Design the long member of a manipulator's forearm. x runs outward from the elbow's upright axis.

At the root it meets an upright boss, 100 mm in diameter and centred on that axis. At x 1,425 a cap closes it. The tool hangs at x 1,575 with 2.9 kN, and may add 0.5 kN m of bending. The tip should sag by less than 10 mm from this member's own bending.

A hose bundle of 14.5 mm runs inside from end to end. One 4 mm hose leaves through the top at x 215, 12 mm to the left of the middle. The valve's thread, 16.7 mm across, ends at the wall's top face and must stay open below.

Boss and cap are of structural steel. 60 a year.

Bending in one plane and hoses inside call for a closed section, higher than wide. I take cold-formed S355 hollow section, 130 x 80 x 4 mm. It only needs sawing to 1,393 mm and two cuts.

Where the full section begins, at x 50, the moment is 2.9 x 1.525 + 0.5 = 4.9 kN m. With 55,000 mm3 that is 89 MPa. The hose hole is 20 mm and only in the top wall. It leaves about 47,600 mm3 at x 215, where the stress is 93 MPa. Right at its edge the stress may treble, which is still under yield.

The 2.9 kN bends the tip by about 2,900 x 1,525³ / (3 x 210,000 x 3.59 million) = 4.5 mm. The 0.5 kN m adds about 0.8 mm.

The root starts at x 32, and a 100.2 mm arc cut in top and bottom fits round the boss, which gives long welds there.

The part in FreeCAD (millimetres):

```python
"""Forearm tube."""

import FreeCAD as App
import Part
from FreeCAD import Vector

FOREARM_H, FOREARM_W, FOREARM_WALL, FOREARM_START, FOREARM_END = 130, 80, 4, 32, 1425
ROOT_BOSS_D = 100
EXHAUST_AT = (215, 12)
GROUND = Vector(0, 0, 0)


def rounded_bar(w, h, r, start, length):
    """Solid bar along x with its four long edges rounded."""
    bar = Part.makeBox(length, w, h, Vector(start, -w / 2, -h / 2))
    long_edges = [e for e in bar.Edges if e.BoundBox.XLength > length / 2]
    return bar.makeFillet(r, long_edges)


def box_section(w, h, wall, start, length):
    """Cold-formed hollow section, EN 10219."""
    outer = rounded_bar(w, h, 2 * wall, start, length)
    inner = rounded_bar(w - 2 * wall, h - 2 * wall, wall, start, length)
    return outer.cut(inner)


def holes(shape, d, places, depth=None):
    """Plain holes: through all, or flat-bottomed to a depth under each place."""
    box = shape.BoundBox
    for place in places:
        if depth:
            bottom, height = place.z - depth, depth
        else:
            bottom, height = box.ZMin - 1, box.ZLength + 2
        tool = Part.makeCylinder(d / 2, height, Vector(place.x, place.y, bottom))
        # the seam faces -x, clear of the tube's open root
        shape = shape.cut(tool.rotated(place, Vector(0, 0, 1), 180))
    return shape


piece = box_section(FOREARM_W, FOREARM_H, FOREARM_WALL, FOREARM_START, FOREARM_END - FOREARM_START)
piece = holes(piece, ROOT_BOSS_D + 0.2, [GROUND])
piece = holes(piece, 20, [Vector(*EXHAUST_AT, FOREARM_H / 2)], 2 * FOREARM_WALL)

result = piece.removeSplitter()
Part.show(result)
```
